Two flat members of a window operator, an arm and a link, hinge on each other in the gap under the sash. This pivot is fixed in the arm, and the link turns on it. Datum: the arm's face that the link lies against.
- Arm: 3 mm hardened plate, 4.6 mm hole, with a 90° countersink of 8.2 mm in the far face.
- Link: 2.5 mm thick, 6 mm hole, 11 mm wide.
- The sash passes 8.7 mm from the datum on the link's side.
- The link must swing freely through about 140°, with about 0.25 mm of end play.
- Load: up to 780 N across the pin, both ways.
- Rain, coastal air, 8,000 cycles.
- 200,000 a year.

A shoulder rivet does this in one piece. The shoulder is 5.8 mm across in the link's 6 mm hole, and 2.75 mm long, so when it is set hard against the arm the link keeps 0.25 mm of end play, as long as the riveting doesn't squash the shoulder.

The 4.6 mm shank fills the arm's hole, and its end is upset into the countersink, to 7.5 mm across and flush with the far face. This is done by orbital riveting: a flat punch would have to press on all 44 mm² of the spread end at once, and the shoulder, of the same soft wire, has only 26 mm², so it would shorten and swell in the link's hole. The head on the link's side is 9.5 mm across and 1.8 mm thick. It ends 4.55 mm from the arm, well short of the sash.

780 N gives 47 MPa of shear in the shank and 780/(5.8 × 2.5) = 54 MPa in the link's hole. The link pulls at up to 1.5 mm from the arm, which bends the shank with 780 × 1.5 = 1,170 N mm, or 122 MPa. Soft C10C wire yields at 200 MPa or more, so it carries that, and it upsets without cracking. The rivet is cold headed and zinc plated before it is set.

The model, in CadQuery:

```python
"""Rivet between arm and link, drawn as set, flush in the countersink of the arm's hole."""

import cadquery as cq

ARM_T = 3.0
LINK_T = 2.5
RIVET_PLAY = 0.25
ELBOW_SINK, ELBOW_TAIL = 8.2, 7.5
ELBOW_D, ELBOW_SHANK, ELBOW_HEAD = 5.8, 4.6, (9.5, 1.8)


def shoulder_rivet(head, shoulder, length):
    """Head and shoulder of a rivet; the shoulder ends at z = 0, against the arm that it is set in."""
    (d, h), r = head, shoulder / 2
    return [(0, -length - h), (d / 2, -length - h), (d / 2, -length), (r, -length), (r, 0)]


ELBOW_RIVET = shoulder_rivet(ELBOW_HEAD, ELBOW_D, LINK_T + RIVET_PLAY)

land, edge = (ARM_T - (ELBOW_SINK - d) / 2 for d in (ELBOW_SHANK, ELBOW_TAIL))
rivet = (
    cq.Workplane("XZ")
    .polyline(ELBOW_RIVET + [(ELBOW_SHANK / 2, 0), (ELBOW_SHANK / 2, land), (ELBOW_TAIL / 2, edge), (ELBOW_TAIL / 2, ARM_T), (0, ARM_T)])
    .close()
    .revolve(360, (0, 0, 0), (0, 1, 0))
    .faces("<Z").edges().fillet(0.8)
    .faces(">Z").edges().fillet(0.3)
)

result = rivet
```
